Third reduction of a mini servo, 25:15. The wheel takes up to 63 mN m at stall, losses ignored, and hands it to a pinion fixed in its middle. Top speed is about 1,230 rpm.

All heights in mm above the case joint.
- The driving pinion has 15 teeth, module 0.3, 20°, shift 0.2, toothed from 7.7 to 9.7, on a centre distance of 5.925.
- The carried pinion comes from below. Its upper end, ten hardened teeth turned down to 3.39, reaches from 8.40 to 9.45.
- A larger wheel turns underneath, its top at 8.1.
- A boss of the cover, 3.2 across, hangs over the axis down to 9.6 and limits the gear's lift by meeting the pinion's end.
- The case wall passes 4.1 from the axis.

Greased; 30,000 a year.

The wall limits the diameter. Twenty-five teeth with a shift of -0.45 and tips shortened by 0.045 mm come to 7.74 mm, which leaves about 0.25 mm.

The face is 1.3 mm, from 0.3 mm above the wheel below up to the top of the driving pinion. The tooth force is 63 mN m / 3.75 mm = 17 N.

The upper face is dished 0.25 mm deep and 5.8 mm across. The cover's boss ends 0.1 mm below the wheel's rim, so without the dish it would dip into the 3.3 mm bore with less than 0.1 mm of room a side, and could rub on the brass. With it, the boss meets only the hard pinion's end.

Brass C360 is turned from bar, reamed to 3.3 mm and hobbed. The pinion's turned-down teeth are 0.09 mm larger than the bore and cut their own way in, so the joint carries torque by shape. A broken edge under the bore starts them.

CAD program (build123d, mm):

```python
"""Wheel B. Origin: on its axis, at its underside, 8.4 mm above the case joint."""

from collections import namedtuple
from math import acos, cos, degrees, pi, radians, sin, tan
from build123d import *

def polar(r, angle, centre=(0, 0)):
    return centre[0] + r * cos(radians(angle)), centre[1] + r * sin(radians(angle))


Gear = namedtuple("Gear", "module teeth shift topped thinned angle", defaults=(0, 0.015, 20))
FINE = 0.3
WHEEL_B = Gear(FINE, 25, -0.45, 0.15)


def tip_d(gear):
    return gear.module * (gear.teeth + 2 + 2 * (gear.shift - gear.topped))


def tip_r(gear):
    return tip_d(gear) / 2


def root_d(gear):
    return gear.module * (gear.teeth - 2.5 + 2 * gear.shift)


WHEEL_B_FACE = 1.3
RECESS_B_D = 5.8
BORE_B_D = 3.3
RECESS_H = 0.25
EDGE = 0.1  # broken edges of the gear blanks


def teeth(gear):
    """Outline of involute teeth, one of them centred on +X; their tips run just past the blank."""
    alpha = radians(gear.angle)
    base, root, tip = gear.module * gear.teeth / 2 * cos(alpha), root_d(gear) / 2, tip_r(gear) + 0.01
    start = max(base, root)
    flank = []
    for r in (start + (tip - start) * f for f in (0, 0.15, 0.4, 0.7, 1)):
        roll = acos(base / r)
        half = (pi / 2 + 2 * gear.shift * tan(alpha) - gear.thinned / gear.module) / gear.teeth + tan(alpha) - alpha - tan(roll) + roll
        flank.append((r, degrees(half)))
    pitch, foot = 360 / gear.teeth, flank[0][1]
    edges = []
    for at in (k * pitch for k in range(gear.teeth)):
        rise, fall = ([polar(r, at + side * half) for r, half in flank] for side in (-1, 1))
        edges += [Edge.make_spline(rise), Edge.make_three_point_arc(rise[-1], polar(tip, at), fall[-1]), Edge.make_spline(fall[::-1])]
        edges.append(Edge.make_three_point_arc(polar(root, at + foot), polar(root, at + pitch / 2), polar(root, at + pitch - foot)))
        if base > root:
            edges += [Edge.make_line(polar(root, at - foot), rise[0]), Edge.make_line(fall[0], polar(root, at + foot))]
    return Face(Wire(edges))


def dished_blank(gear, face, bore_d, recess_d):
    r, b, c = tip_r(gear), bore_d / 2, recess_d / 2
    return [(b + EDGE, 0), (r, 0), (r, face - EDGE), (r - EDGE, face), (c, face), (c - RECESS_H, face - RECESS_H), (b, face - RECESS_H), (b, EDGE)]


WHEEL_B_BLANK = dished_blank(WHEEL_B, WHEEL_B_FACE, BORE_B_D, RECESS_B_D)
blank = WHEEL_B_BLANK
gear = WHEEL_B
face = WHEEL_B_FACE

outline = teeth(gear)
with BuildPart() as part:
    with BuildSketch(Plane.XZ):
        Polygon(*blank, align=None)
    revolve(axis=Axis.Z)
    with BuildSketch():
        Circle(tip_r(gear) + 1)
        add(outline, mode=Mode.SUBTRACT)
    extrude(amount=face, mode=Mode.SUBTRACT)

result = part.part
```
